- Holds the fixed toothed ring of a strain wave gear concentric with the joint's output bearing.
- Datum: upper face of the bearing's outer ring, z upward. Ring 65 mm across, 10 wide.
- Joint housing: 82 mm bore, ledge at z = -4.25. Sixteen M3 screws come up through it on a 76 mm circle, tips at z = 4.5, and must clamp the bearing. One 2.5 mm dowel on the same circle, at 11.25° and midway between the screws at 0° and 22.5°, stands out 3 mm.
- Toothed ring: 70 mm across, from z = 23.8 to 31.3; twelve M3 screws on a 62 mm circle reach 4.5 mm below it.
- Motor case above: takes the ring's upper half from z = 27.55. Four M2.5 screws on a 75 mm circle at 30°, 150°, 205° and 330° reach 5 mm below that face.
- A flexing steel cup, about 51 mm across, turns inside from z = 2.5 to 31.3.
- Grease inside; 129 N m in a brake stop. Yearly need: 1,800.

Gear and bearing must share one axis, so both seats belong in one piece. The case is turned from 6061 tube: a 65.01 mm seat slips over the top 4 mm of the bearing, and a 70.01 mm seat takes the lower half of the toothed ring with 0.004 mm of play on the radius. The upper half stays free to centre the motor case.

A shoulder 2.5 mm wide lies on the bearing's outer ring. The case's end then stands 0.25 mm off the housing's ledge, so the sixteen screws squeeze the bearing and the torque passes through its faces by friction. The dowel's hole is 2.7 mm wide, because the dowel only sets the angle.

Under the toothed ring an inner flange 10 mm deep holds the twelve blind threads. Its 53.8 mm bore leaves 1.5 mm round the cup's pitch circle, and below it the bore opens to 60 mm. Outside, 81.92 mm slides in the housing. All threads are cut from the two ends.

The model, in CadQuery:

```python
"""Large gear case. The origin is where the joint's barrel and neck axes cross; the brief's datum, the bearing's upper face, lies at z = -44."""

import math
import cadquery as cq

PITCH = {2: 0.4, 2.5: 0.45, 3: 0.5, 4: 0.7, 6: 1, 10: 0.75, 16: 1.5}
RUN_OUT = 2  # pitches of drilled hole under a blind thread
SLIDE = 0.04
ROLLER_PLAY = 0.006  # on the radius, loose on both rings of the preloaded roller bearing (g5 shaft, H7 bore)
PILOT = 0.004  # on the radius, off the seats that centre the gear and the encoders
PILLAR_M = 2.5
LIP = 5
ROLLER_W = 10
HUB_SHOULDER = 2.5
MODULE_SINK = 3.5
DOWEL_OUT = 3
DOWEL_HOLE = 2.7
CASE_SEAT, CASE_SHOULDER, CASE_FLANGE, CUP_ROOM = 4, 2.5, 10, 1.5  # gear case: on the roller bearing, and under the toothed ring
PLATE_ANGLES = (30, 150, 205, 330)
CASE_THREAD = 7

out = 59  # origin to the output end
bore = 41  # radius
module_screws = (3, 16, 16, 38)  # thread, length, count, radius; they hold the gear's torque on the roller bearing's degreased outer ring: M3 at 2 N m, M2.5 at 1.1
ring_screws = (3, 12, 12, 31)
roller = (40, 65)
gear = (70, 7.5, 50.8, 28.8)  # toothed ring's outside and width, pitch circle, cup's length
pillar_r = 37.5

z_roller = LIP - out
z_ledge = z_roller + ROLLER_W
z_case = z_ledge - CASE_SEAT
z_cup = z_ledge + HUB_SHOULDER
z_gear = z_cup + gear[3]
z_ring = z_gear - gear[1]
z_split = z_gear - gear[1] / 2
roller_bore = roller[1] / 2 + ROLLER_PLAY


def polar(r, angle):
    return (r * math.cos(math.radians(angle)), r * math.sin(math.radians(angle)))


def spaced(count, start=0.0):
    return tuple(start + 360 * k / count for k in range(count))


def corners(profile):
    """The corners of a turned profile; a third number chamfers that corner."""
    points = []
    for k, (r, z, *edge) in enumerate(profile):
        for other in (profile[k - 1], profile[(k + 1) % len(profile)]) if edge else ():
            share = edge[0] / math.dist((r, z), other[:2])
            points.append((r + (other[0] - r) * share, z + (other[1] - z) * share))
        if not edge:
            points.append((r, z))
    return points


def holes(radius, angles, z, way, d, depth):
    """Like holes along z on one circle. They start at z and go up (way 1) or down (way -1)."""
    return (
        cq.Workplane("XY", origin=(0, 0, z))
        .pushPoints([polar(radius, a) for a in angles])
        .circle(d / 2)
        .extrude(way * depth)
    )


def threads(radius, angles, z, way, m, depth):
    core = holes(radius, angles, z, way, m - PITCH[m], depth + RUN_OUT * PITCH[m])
    return holes(radius, angles, z, way, m, depth).union(core)


def gear_case_profile():
    """It sits on the roller bearing and carries the toothed ring, so one piece centres the gear on the output."""
    seat, ring, cup, outside = roller_bore, gear[0] / 2 + PILOT, gear[2] / 2 + CUP_ROOM, bore - SLIDE
    relief, flange = seat - CASE_SHOULDER, z_ring - CASE_FLANGE
    return [(seat, z_case, 0.4), (outside, z_case, 0.4), (outside, z_split, 0.4), (ring, z_split, 0.4), (ring, z_ring), (cup, z_ring),
            (cup, flange, 0.5), (relief, flange), (relief, z_ledge), (seat, z_ledge)]


m, length, count, r = module_screws
ring_m, _, ring_count, ring_r = ring_screws

case = (
    cq.Workplane("XZ")
    .polyline(corners(gear_case_profile()))
    .close()
    .revolve(360, (0, 0, 0), (0, 1, 0))
    # module screws
    .cut(threads(r, spaced(count), z_case, 1, m, MODULE_SINK + length + 1 - out - z_case))
    # dowel
    .cut(holes(r, (180 / count,), z_case, 1, DOWEL_HOLE, DOWEL_OUT + 0.5))
    # toothed ring screws
    .cut(threads(ring_r, spaced(ring_count), z_ring, -1, ring_m, CASE_THREAD))
    # tie screws
    .cut(threads(pillar_r, PLATE_ANGLES, z_split, -1, PILLAR_M, CASE_THREAD))
)

result = case
```
